Closing the battery recess in a handheld tester's back, this lid must open with a fingertip and no tool; 5,000 a year. The recess is 113 x 74 mm, with a side bay for the leads 26 wide that reaches 13 beyond the top edge. Ribs carry the lid 2 mm below the back face, and an optical module lies flat on that face, so nothing may stand proud. The back wall is 2.2 thick. Its lower edge has two windows under it, 38 either side of the centre. Above the top edge is a pocket 25.6 wide and 15.5 deep, whose far wall is a ledge 5.3 beyond the recess, with a finger dish behind it. The lithium pack may swell by 1.5 mm below the lid, and UL 94 V-0 applies.

The lid carries little load but must survive many openings, so I mould it with its own spring, in V-0 PC-ABS. The plate is 1.8 mm thick and lies 0.2 mm below the back face, clear of the module. It has 0.3 mm of play round its edge.

Two toes, 10 mm wide, reach 2 mm under the lower edge. They hang 1.45 mm below the plate, and the pack begins 1.5 mm in from that edge: under toes that ran 2.6 mm inward, for a longer neck, it would have 0.05 mm to swell, not 1.5. So both blocks of each toe end 1.2 mm in, 0.3 mm short of the pack. The neck that joins toe to plate is 0.9 mm long, which is enough. With the module on, a lid pushed outwards meets it after 0.2 mm, before the toes have taken up their 0.25 mm of play. With the module off, the toes hold the lower edge against the foam pads on the pack and the finger's pull. Even 10 N at the tip of each toe, 2.75 mm from the neck's middle, bends the neck with only 10 x 2.75 / (10 x 0.9² / 6) = 20 MPa, and PC-ABS yields at about 50. At the top a U-shaped clip, 24 mm wide with legs 1.3 mm thick, hangs 14.3 mm into the pocket. Two barbs on its free leg catch 0.8 mm under the ledge.

A fingertip in the dish pushes that leg in and lifts the lid by a small lip. If only the free leg bent, over 12 mm, its strain would be 1.5 x 1.3 x 0.8 / 12² = 1.1 %. The other leg bends too, so the real figure is lower, and the spring can be used again and again.

The part in CadQuery (millimetres):

```python
"""Battery door, drawn in its place in the tester: X from the centre, the recess's lower edge at Y = 18, the back face at Z = 40."""

import cadquery as cq

DRAFT = 1
BACK_Z = 40
WALL = 2.2
INNER_Z = BACK_Z - WALL
RECESS = (-56.5, 56.5, 18, 92)
DOOR_Z = 38
LEAD_WAY = (-50, -24, 90, 105)
TOE_X, TOE_W, DOOR_PLAY = 38, 10, 0.25
CLIP_W = 24
CLIP_LEG = 1.3
CLIP_FOOT = 25.5
LEDGE_Y = 97.3
BARB = 0.8
BARB_W = 3
DISH = (-8.5, 8.5, 95, 113.6)


def block(x0, x1, y0, y1, z0, z1, r=0, draft=DRAFT):
    outline = cq.Sketch().rect(abs(x1 - x0), abs(y1 - y0))
    if r:
        outline = outline.vertices().fillet(r)
    return (
        cq.Workplane("XY", origin=((x0 + x1) / 2, (y0 + y1) / 2, z0))
        .placeSketch(outline)
        .extrude(z1 - z0, taper=draft)
    )


def across(points, x0, x1):
    """A section of (y, z) points, drawn from x0 to x1."""
    return cq.Workplane("YZ", origin=(x0, 0, 0)).polyline(points).close().extrude(x1 - x0)


def grown(box, by):
    return box[0] - by, box[1] + by, box[2] - by, box[3] + by


def clip_u(inset, half=CLIP_W / 2):
    """The outside of the door's U-shaped clip, or with an inset the gap between its legs."""
    root, free, foot = RECESS[3] - 0.8 + inset, LEDGE_Y - 0.3 - inset, CLIP_FOOT + inset
    side = [
        (root, BACK_Z - 0.2),
        (root + 0.4, foot),
        (free - 1, foot),
        (free, INNER_Z - 1),
        (free + 0.1 * inset, BACK_Z - 0.2),
    ]
    return across(side, -half, half).edges("|X and <Z").fillet(2.1 - inset)


def make_battery_door():
    """Two toes at the foot; at the top a U-shaped clip, whose free leg a finger pushes in and lifts by its lip"""
    top, catch, free = BACK_Z - 0.2, INNER_Z - DOOR_PLAY, LEDGE_Y - 0.3
    door = block(*grown(RECESS, -0.3), DOOR_Z, top, 1.3)
    door = door.union(block(*grown(LEAD_WAY, -0.3), DOOR_Z, top, 1.3))

    # the toes end short of the pack, which begins 1.5 in and may swell up to the plate
    toe = block(-TOE_W / 2, TOE_W / 2, -2, 1.2, catch, catch - 1, draft=5).union(
        block(-TOE_W / 2, TOE_W / 2, 0.3, 1.2, catch, DOOR_Z, draft=0)
    )
    for x in (-TOE_X, TOE_X):
        door = door.union(toe.translate((x, RECESS[2], 0)))

    clip = clip_u(0).cut(clip_u(CLIP_LEG))
    barb = across(
        [(free - 0.5, catch), (LEDGE_Y + BARB, catch), (LEDGE_Y + BARB, catch - 0.5), (free - 0.5, catch - 3.5)],
        -BARB_W / 2,
        BARB_W / 2,
    )
    for x in (-(CLIP_W - BARB_W) / 2, (CLIP_W - BARB_W) / 2):
        clip = clip.union(barb.translate((x, 0, 0)))
    clip = clip.union(block(DISH[0] + 1, DISH[1] - 1, free - 0.5, free + 1.4, top, top - 1.2, draft=0))
    clip = clip.intersect(block(-CLIP_W / 2, CLIP_W / 2, RECESS[3] - 2, DISH[3], top, CLIP_FOOT - 1))
    return door.union(clip)


result = make_battery_door()
```
